- The drone's half of a joint at which crews exchange camera gimbals with one hex key.
- Datum: the gimbal's 30 mm shoulder, z = 0.
- Gimbal: a spigot 25.92 mm across and 8 mm high, with three radial M2.5 threads at z = 4, at -90, 30 and 150 degrees. A slotted spring pin, ISO 8752 1.5 x 8, at (0, 11.3) reaches z = 11; its free end is 1.7 to 1.8 mm across.
- Above: a 1.5 mm sheet, underside at z = 12.5, with a 12 mm middle hole and four 2.9 mm holes on a 19 mm circle, at 45 degrees.
- Electrical socket: 18.9 x 6.9 mm, from z = 8.5 to 12.5; its top 1.5 mm widens to 22.9 mm. Contacts must meet in line.
- The payload pulls down with 50 N in a hard landing.
- 120 a year, outdoors.

The spigot has to be centred, turned to the right angle and held against 50 N. A round cup does the first, so I turn it from 6061-T6 and mill the rest.

It is 30 mm across, flush with the gimbal's shoulder. The 26 mm bore gives the spigot 0.08 mm of play and is 8.5 mm deep, so that the shoulder seats before the spigot's top. Three 2.7 mm holes pass the radial screws. Even one M2.5 screw alone would see only 50 / 3.4 = 15 N/mm2 in shear.

The 4 mm floor has a 1.9 mm hole for the pin. The spring pin's free end is up to 1.8 mm across, so in a 1.6 mm hole it would be up to 0.2 mm too thick and would jam before the shoulder seats. In 1.9 mm it has 0.1 to 0.2 mm of play. The pin enters the hole with 2.5 mm still to go, so the contacts cannot meet askew. A stepped slot takes the electrical socket, whose ears are held down by the sheet above and need no screws. Four M2.5 threads in the floor take that sheet.

CAD program (FreeCAD, mm):

```python
"""Gimbal coupler."""

import math
import FreeCAD as App
import Part
from FreeCAD import Vector

CLEAR = {2: 2.2, 2.5: 2.7, 3: 3.4}
LEAD_IN = 0.5
COUPLER_D, COUPLER_H, COUPLER_FLOOR, COUPLER_PCD, SPIGOT_D, SPIGOT_H, LOCK_SCREWS = 30, 12.5, 4, 19, 26, 8, (-90, 30, 150)
INDEX_AT = (0, 11.3)
INDEX_HOLE = 1.9  # passes the spring pin's free end, which is up to 1.8 across
CONTACTS = (23, 7)
CONTACT_NOSE = 19
CONTACT_EAR = 1.5


def sin(angle):
    return math.sin(math.radians(angle))


def cos(angle):
    return math.cos(math.radians(angle))


def circle_of(diameter, count, start=0):
    return [(diameter / 2 * cos(start + 360 * k / count), diameter / 2 * sin(start + 360 * k / count)) for k in range(count)]


def slot(width, length, low, high):
    end = length / 2
    x = width / 2 - end
    edges = [
        Part.LineSegment(Vector(-x, -end, low), Vector(x, -end, low)).toShape(),
        Part.Arc(Vector(x, -end, low), Vector(x + end, 0, low), Vector(x, end, low)).toShape(),
        Part.LineSegment(Vector(x, end, low), Vector(-x, end, low)).toShape(),
        Part.Arc(Vector(-x, end, low), Vector(-x - end, 0, low), Vector(-x, -end, low)).toShape(),
    ]
    return Part.Face(Part.Wire(edges)).extrude(Vector(0, 0, high - low))


COUPLER_HOLES = circle_of(COUPLER_PCD, 4, 45)

r, floor = COUPLER_D / 2, COUPLER_H - COUPLER_FLOOR
coupler = Part.makeCone(r - 0.4, r, 0.4).fuse(Part.makeCylinder(r, COUPLER_H - 0.4, Vector(0, 0, 0.4)))

# spigot seat: a bore with a lead-in
coupler = coupler.cut(Part.makeCylinder(SPIGOT_D / 2, floor))
coupler = coupler.cut(Part.makeCone(SPIGOT_D / 2 + LEAD_IN, SPIGOT_D / 2, LEAD_IN))

# the electrical socket, which the sheet above holds down by its ears
coupler = coupler.cut(slot(CONTACT_NOSE, CONTACTS[1], floor, COUPLER_H))
coupler = coupler.cut(slot(*CONTACTS, COUPLER_H - CONTACT_EAR, COUPLER_H))

coupler = coupler.cut(Part.makeCylinder(INDEX_HOLE / 2, COUPLER_FLOOR, Vector(*INDEX_AT, floor)))
for x, y in COUPLER_HOLES:
    coupler = coupler.cut(Part.makeCylinder(2.5 / 2, COUPLER_FLOOR, Vector(x, y, floor)))

# lock screws, from inside the seat out through the wall
for a in LOCK_SCREWS:
    out = Vector(cos(a), sin(a), 0)
    coupler = coupler.cut(Part.makeCylinder(CLEAR[2.5] / 2, 5, out * (r - 4) + Vector(0, 0, SPIGOT_H / 2), out))

result = coupler.removeSplitter()
Part.show(result)
```
